The link joins a vacuum nozzle's head to its wheeled neck. Origin: the wheel axis, on the centreline.

Its front pivots turn in head saddles, 6.3 mm wide and 1.6 mm thick, at x ±40.8, 60.5 mm ahead and 15.5 mm below. It swings up 10° and down 4°; for stops the head offers a ledge 12.5 mm above the axis and a wall edge 45 mm ahead. A brush rail crosses 43 to 50 mm ahead, its top 8.7 mm below the axis.

The neck's barrel, 69.8 mm wide, turns between the link's sides on 16 mm stubs, already moulded on. Wheels start at x ±39. A 42 mm hose runs through, 7.5 mm above the axis. A cover closes the top from 20 mm above the axis, with 16 mm wide clips 20 mm ahead. The floor is 27.5 mm below.

One pivot may see 105 N. Make 300,000 a year.

The stubs can't be threaded through closed holes, so the link's eyes are open at the top: it goes on from the floor side, and the cover closes the eyes afterwards.

It is one ABS injection moulding, 77 mm wide over the cheeks and 84.8 mm over the pins, with 3.2 mm cheeks that leave at least 0.4 mm a side to the barrel. The eyes are 16.3 mm. A panel below joins the cheeks, with an arch for the hose.

The arms pass over the brush rail and hook down to 6 mm pins. At 105 N and 2.3 mm from cheek to saddle, a pin sees 105 × 2.3 / 21.2 = 11 MPa. The corners round it are much higher stressed and need a test on first samples.

A heel on each arm meets the ledge at one end of the swing, and a shoulder meets the wall edge at the other, so the pins don't act as stops. Two slides form the cheeks' outsides, the pins and the windows for the cover's clips.

The model, in CadQuery:

```python
"""Link. The origin is on the wheel axis; +y points to the rear and +z down, to the floor.

AXLE_Y, AXLE_Z, PIVOT_Y, PIVOT_Z and HOOD count from the head's own origin, in the middle of its sole.
"""

from math import cos, radians, sin, tan
import cadquery as cq

RIB = 1.6
PLAY = 0.15
FINE = 0.6
SADDLE_X = 40.8
HOOD = 38
AXLE_Y, AXLE_Z = 83, -26.5
AXLE_D = 16
PIVOT_Y, PIVOT_Z, PIVOT_D, HEEL = 22.5, -11, 6, 28  # close to the floor, so that drag doesn't tip the head
DIP = 10
DROP = 4
LINK_X, CHEEK, EYE_R, SLIT = 38.5, 3.2, 24, 2.2
PANEL, SLOPE_FOOT, ARCH_Z, ARCH_R = -28.5, (-36, 7), -2, 22.8
SEAM = -20
COVER_FRONT = -38
CLIP_Y = -20
CLIP_W = 16
CLIP_TOP = -7
PIVOT = (PIVOT_Y - AXLE_Y, PIVOT_Z - AXLE_Z)
EYE_END = ((EYE_R**2 - SEAM**2) ** 0.5, SEAM)
SIDES = (-1, 1)
ALONG_X, ALONG_Y = "YZ", "ZX"  # features along x are placed by (y, z), those along y by (z, x)


def slope(degrees):
    return tan(radians(degrees))


def turned(points, degrees, about=(0, 0)):
    """Points of a side view, turned about the cross axis and set off from about."""
    c, s = cos(radians(degrees)), sin(radians(degrees))
    return [(about[0] + u * c - v * s, about[1] + u * s + v * c) for u, v in points]


def pad(spot, size, z0, z1, draft=FINE, on="XY"):
    """A boss or pocket that narrows by draft from z0 to z1. size, at z0: a diameter, or length and width."""
    less = abs(z1 - z0) * slope(draft)
    base = cq.Workplane(on).workplane(offset=z0).center(*spot)
    if isinstance(size, tuple):
        ends = base.rect(*size).workplane(offset=z1 - z0).rect(size[0] - 2 * less, size[1] - 2 * less)
    else:
        ends = base.circle(size / 2).workplane(offset=z1 - z0).circle(size / 2 - less)
    return ends.loft(ruled=True)


def link_body():
    """The link's side view, across its width. Its arms pass over the carrier's rail and hook down to the pivot."""
    hook = [(9, -9.3), (4.5, 2), (2.5, 4.3), (-2.5, 4.3), (-4.5, 2), (-15.3, -PIVOT[1])]
    heel = turned([(-13, -HEEL), (-7, -HEEL)], -DROP)  # meets the housing's ledge
    shoulder = turned([(HOOD - 0.2 - PIVOT_Y, z) for z in (0.5 - HEEL, -9 - HEEL)], DIP)  # meets the edge of the housing's notch
    outline = [(PANEL, EYE_R), SLOPE_FOOT, *turned(hook + heel + shoulder, 0, PIVOT), (COVER_FRONT, SEAM)]
    return (
        cq.Workplane(ALONG_X)
        .workplane(offset=-LINK_X)
        .moveTo(*EYE_END)
        .threePointArc((EYE_R, 0), (0, EYE_R))
        .polyline(outline, includeCurrent=True)
        .close()
        .extrude(2 * LINK_X)
        .edges(cq.selectors.NearestToPointSelector((0, PANEL, EYE_R)))
        .fillet(4)
    )


def clip_window(side):
    return cq.Workplane("XY").box(RIB, CLIP_W + 0.4, 3.4).translate((side * (LINK_X - RIB / 2), CLIP_Y, CLIP_TOP - 1.4))


inner, under = LINK_X - CHEEK, EYE_R - CHEEK
room = (
    cq.Workplane(ALONG_X)
    .workplane(offset=-LINK_X)
    .polyline([(-80, -25), (30, -25), (30, 30), (-SLIT, 30), (-SLIT, under), (PANEL + RIB, under), (SLOPE_FOOT[0] + 2.6, 7.5),
               (-45, 7.5), (-45, 30), (-80, 30)])
    .close()
    .extrude(2 * LINK_X)
    .intersect(pad((0, -25), (2 * inner, 120), EYE_R + 1, -25, -FINE))
)

link = (
    link_body()
    .edges()
    .filter(lambda e: abs(e.Center().x) > inner and e.Center().z > SLOPE_FOOT[1] and e.Center().y > SLOPE_FOOT[0])
    .fillet(0.8)
    .cut(room)
    .cut(pad((ARCH_Z, 0), 2 * ARCH_R, PANEL + 2, SLOPE_FOOT[0] - 2, -22, ALONG_Y))
)
for side in SIDES:  # pivot pins, open eyes, and pockets for the cover's clips
    link = (
        link.union(pad(PIVOT, PIVOT_D, side * LINK_X, side * (SADDLE_X + RIB), on=ALONG_X))
        .cut(pad((side * LINK_X, 0), (10, AXLE_D + 2 * PLAY), 0, SEAM, -FINE))
        .cut(pad((side * inner, CLIP_Y), (3.8, CLIP_W + 0.4), CLIP_TOP + 0.3, SEAM, -FINE))
        .cut(clip_window(side))
    )
axle = cq.Workplane(ALONG_X).workplane(offset=-LINK_X).circle(AXLE_D / 2 + PLAY).extrude(2 * LINK_X)

result = link.cut(axle)
```
